- A patrol robot's battery sits behind a door in its plastic skirt. This part gives one door screw something to bite on, behind the skirt's wall.
- Wall: ABS, 3 mm thick, flat here, with a 4.5 mm hole. Datum: the wall's inner face, at the hole's centre.
- Screw: M4, reaching 6 mm past the datum, tightened to 1 N m.
- The door is opened at every battery change, often in a hurry, so the thread must outlast the robot.
- The outside of the skirt may show no fixing other than the door's screw.
- Battery and leads lie behind the wall, so no sharp edges and no open screw tip.
- Needed: 240 a year.

A thread cut in plastic would wear out, so the boss holds a heat-set M4 insert, 8 mm long, in a 5 mm hole. The hole is 10 mm deep in a 12 mm boss; the closed end covers the screw's tip.

The boss is bonded to the wall, which leaves the outside clean. The boss sits behind the wall, so tightening pulls it onto the wall and the glue never carries that pull. It does carry the torque: over a 22 mm disc, 1,000 N mm × 11 / 22,900 mm⁴ is about 0.5 MPa.

Sintered PA12 takes a heat-set insert well and needs no tool for so small a piece. The far edge is rounded by 3 mm, where leads may rub.

The model, in build123d:

```python
"""Door boss."""

from typing import NamedTuple
from build123d import *

UP = (0, 0, 1)
ON_BASE = (Align.CENTER, Align.CENTER, Align.MIN)
DOOR_BOSS = (22, 12)


class Drilling(NamedTuple):
    """A drilled hole: where it starts, its way, size and depth, its thread and its countersink, and whether it is reamed."""
    at: tuple
    along: tuple
    d: float
    depth: float
    tap: float = 0
    tap_depth: float = 0
    sink: float = 0
    through: bool = False
    reamed: bool = False


def plain(d, spots, along, depth, sink=0, through=True):
    return [Drilling(p, along, d, depth, sink=sink, through=through) for p in spots]


def facing(point, way, x_way=None):
    """A place at the point whose z axis looks the given way."""
    return Location(Plane(point, x_dir=x_way, z_dir=way))


def drill(holes):
    """Takes the holes out of the piece that is being built."""
    cutters = []
    for h in holes:
        before, after = 0.3 * bool(h.through or h.tap or h.sink), 0.6 * h.through
        wall = [(h.d / 2, h.depth + after)]
        if h.tap:
            wall = ([] if h.through else wall + [(h.d / 2, h.tap_depth)]) + [(h.tap / 2, h.tap_depth + after)]
        mouth = [(h.d / 2, (h.sink - h.d) / 2), (h.sink / 2 + before, -before)] if h.sink else [(wall[-1][0], -before)]
        section = Face(Wire.make_polygon([(r, 0, z) for r, z in [(0, -before), (0, wall[0][1]), *wall, *mouth]]))
        cutters.append(facing(h.at, h.along) * Solid.revolve(section, 360, Axis.Z))
    if cutters:
        add(cutters, mode=Mode.SUBTRACT)


INSERT_HOLE, INSERT_DEPTH = 5, 10  # heat-set insert M4

with BuildPart() as boss:
    Cylinder(DOOR_BOSS[0] / 2, DOOR_BOSS[1], align=ON_BASE)
    fillet(boss.edges().group_by(Axis.Z)[-1], 3)
    drill(plain(INSERT_HOLE, [(0, 0, 0)], UP, INSERT_DEPTH, through=False))

result = boss.part
```
